- Cools an 18 W UV lamp that is bonded to its front face, over 31 × 15 mm, and holds it in place.
- Datum: middle of the front face; x to the rear, y across, z up.
- A heated plate lies in front. Two M3 screws come from it through 3 mm insulating spacers at y 22, z 12 and y -22, z -12, and reach 7 mm into the part.
- A fan, 30 × 30 × 10, sits on one side and blows across y. Its two M3 screws are 24 apart in z, 3 from its rear edge, and reach 5 mm in.
- The case's walls, which have vents, are at y ±38.5. Neighbours leave z ±20.
- The lamp's two wires must get out to the rear.
- Air up to 35 °C, with some ink mist.
- 200 a year.

The fan blows across, so the fins run across too. The block is 33 deep, 54 wide and 30 high. Its height matches the fan, and 27 + 10 = 37 mm leaves 1.5 mm to the case's wall.

Four slots, 3 wide and 27 deep, give about 8 × 27 × 54 = 11,700 mm² of fin. At an assumed 40 W/m²K, 18 W warms it by about 39 K over the air. That is to be tested.

The slots are open at both ends, so a disc cutter makes each in a straight pass. An end mill would be nine diameters deep. At 200 a year, milling from 6061 needs no die.

The inner fins are 1.8 mm thick. The two outer ones are 6.3 mm, because all four M3 threads go into them: two from the front, two from the fan's side. A 6 mm base spreads the lamp's heat. A 4 mm hole through the middle leads the wires straight back.

The model, in CadQuery:

```python
"""Lamp sink. A comb whose two thick outer fins take the screws."""

import cadquery as cq

PITCH = {3: 0.5, 4: 0.7, 5: 0.8, 6: 1.0, 8: 1.25, 10: 1.0}  # M10 is the fine thread of hose fittings
DRILL_POINT = 0.3  # of a 118 degree drill, in diameters
LAMP_SCREWS = 44
SINK, SINK_BASE, FAN, FAN_SCREWS = (33, 54, 30), 6, 30, 24
SINK_SLOTS, SINK_SLOT_W, SINK_SLOT_PITCH = 4, 3, 4.8
LAMP_WIRE_HOLE = 4


def about(size, centre=0):
    return (centre - size / 2, centre + size / 2)


def tapped(size, depth, plane, places):
    """Blind tapped holes that enter at `places` and run along the plane's normal."""
    drill_d = round(size - PITCH[size] + 0.01, 1)
    drill_depth = depth + 3 * PITCH[size]
    r, core = size / 2, drill_d / 2
    tool = (
        cq.Workplane("XZ")
        .polyline([
            (0, 0), (r, 0), (r, depth), (core, depth), (core, drill_depth),
            (0, drill_depth + DRILL_POINT * drill_d),
        ])
        .close()
        .revolve(360, (0, 0), (0, 1))
        .val()
    )
    return plane.pushPoints(places).eachpoint(lambda place: tool.moved(place), True)


SINK_BOLTS = [(y, y * FAN_SCREWS / LAMP_SCREWS) for y in about(LAMP_SCREWS)]
FAN_HOLES = [(SINK[0] - FAN / 2 + FAN_SCREWS / 2, z) for z in about(FAN_SCREWS)]

sink = (
    cq.Workplane("XY")
    .box(*SINK, centered=(False, True, True))
    .faces(">X")
    .workplane(origin=(0, 0, 0))
    .rarray(1, SINK_SLOT_PITCH, 1, SINK_SLOTS)
    .rect(SINK[1], SINK_SLOT_W)
    .cutBlind(SINK_BASE - SINK[0])
    .cut(tapped(3, 8, cq.Workplane("YZ"), SINK_BOLTS))
    .cut(tapped(3, 6, cq.Workplane("XZ", origin=(0, SINK[1] / 2, 0)), FAN_HOLES))
    .cut(cq.Workplane("YZ").circle(LAMP_WIRE_HOLE / 2).extrude(SINK[0]))
)

result = sink
```
